- Keeps a pump impeller from sliding off its shaft when the jet runs astern; allow 100 N.
- Shaft: 8 mm across, 316 stainless, with a groove 7 mm across and 4.4 mm wide. The groove's middle is 4.5 mm aft of the impeller's end face.
- The impeller bears on it with a plastic boss, 14 mm outside and 8.1 mm bore.
- Room: inside a fixed hollow cone 25 mm across, up to 15 mm aft of the impeller. Nothing may stick out far enough to catch weed.
- It spins at 5,500 rpm in salt water.
- A volunteer must be able to take it off with a hand tool and put it back.
- 2,000 a year.

A nut on the shaft's end could work loose when the drive reverses. A collar locked into the groove cannot, so long as its screws stay in. Plain ones can shake loose too, so fit screws with a nylon locking patch, and renew them once they turn in freely by hand.

It is a plain ring, 18 mm across and 9 mm long, bored 8.1 mm to slide on by hand. One M4 hole through both walls takes two opposed set screws, which reach into the groove; being opposite, they stay balanced. The outside follows from them: a 5 mm screw seated on the groove's floor ends at radius 8.5, half a millimetre below the surface.

Inside its chamfer the ring bears on about 90 mm² of the impeller's boss, so 100 N presses the plastic with only 1.1 MPa. 316 matches the shaft and avoids a galvanic pair. The shape is simple bar work: turn, bore, chamfer, part off, then drill and tap in a jig.

CAD program (FreeCAD, mm):

```python
"""Retainer."""

import FreeCAD as App
import Part
from FreeCAD import Vector

RETAINER_D = 18
RETAINER_BORE = 8.1
RETAINER_L = 9
BREAK = 0.5

retainer = Part.makeCylinder(RETAINER_D / 2, RETAINER_L)
retainer = retainer.cut(Part.makeCylinder(RETAINER_BORE / 2, RETAINER_L + 2, Vector(0, 0, -1)))
retainer = retainer.makeChamfer(BREAK, [e for e in retainer.Edges if isinstance(e.Curve, Part.Circle)])

# two opposed M4 set screws
screws = Part.makeCylinder(2, RETAINER_D + 2, Vector(-RETAINER_D / 2 - 1, 0, RETAINER_L / 2), Vector(1, 0, 0))
retainer = retainer.cut(screws)

result = retainer
Part.show(result)
```
